Inside the telescopic handle of a pair of opera glasses, this part sits on the end of a 5 mm hexagonal rod, whose end face has an M2.5 tapped hole, and runs in the grip tube's smooth 8.5 mm bore. It has to guide the rod's end and hold the handle at any length: moving the grip should take 3 to 10 N, and 2.2 N of weight must not shift it. It also forms the stop at full draw, where it meets a bush behind it under a 50 N pull. With the handle closed, the smooth bore ends 12 mm beyond the rod's face and a cap stands at 13 mm. It runs dry, and 400 are needed a year.

Guiding and gripping want different fits, so I separate them along the length. The closed end is 8.4 mm in diameter, 0.1 mm under the bore, and centres the rod. Beyond it, slits 2.5 mm wide and 10 mm long leave four spring tongues.

Near its tip each tongue has a small bead, 8.8 mm across when free, so the bore bends it in by 0.15 mm. With a 0.6 mm wall I estimate 5.5 N a tongue, and four at friction 0.2 to 0.3 give 4.4 to 6.6 N. In a flat strip stiffness rises with the cube of thickness, but these tongues owe part of theirs to their curve, so a 0.9 mm wall would make them about 2.4 times as stiff. That gives 10.6 to 15.8 N, past the 10 N limit.

Phosphor bronze keeps its spring and runs dry on a metal tube. The 0.8 mm floor has a 2.7 mm hole for the screw and takes the stop. At 12 mm long the beads stay in the smooth bore.

The part in CadQuery (millimetres):

```python
"""Slider. Its closed end guides the rod; the tongues only give the friction."""

import cadquery as cq

PLAY = 0.05              # on the radius, between the closed end and the bore
CORE_D = 10
CORE_BORE = 8.5
SLIDER_L, SLIDER_INSIDE, SLIDER_FLOOR, SLIDER_HOLE = 12, 7.2, 0.8, 2.7
SLIT_W, SLIT_L, SLIDER_PRESS = 2.5, 10, 0.15

r, bead = CORE_BORE / 2 - PLAY, CORE_BORE / 2 + SLIDER_PRESS
piece = (
    cq.Workplane("XZ")
    .polyline([(SLIDER_HOLE / 2, 0), (r, 0), (r, SLIDER_L - 1.8), (bead, SLIDER_L - 1.1), (bead, SLIDER_L - 0.6), (r, SLIDER_L),
               (SLIDER_INSIDE / 2, SLIDER_L), (SLIDER_INSIDE / 2, SLIDER_FLOOR), (SLIDER_HOLE / 2, SLIDER_FLOOR)])
    .close()
    .revolve(360, (0, 0, 0), (0, 1, 0))
)
slit = cq.Workplane("XY", origin=(0, 0, SLIDER_L)).box(2 * CORE_D, SLIT_W, 2 * SLIT_L)
for angle in (45, 135):
    piece = piece.cut(slit.rotate((0, 0, 0), (0, 0, 1), angle))

result = piece
```
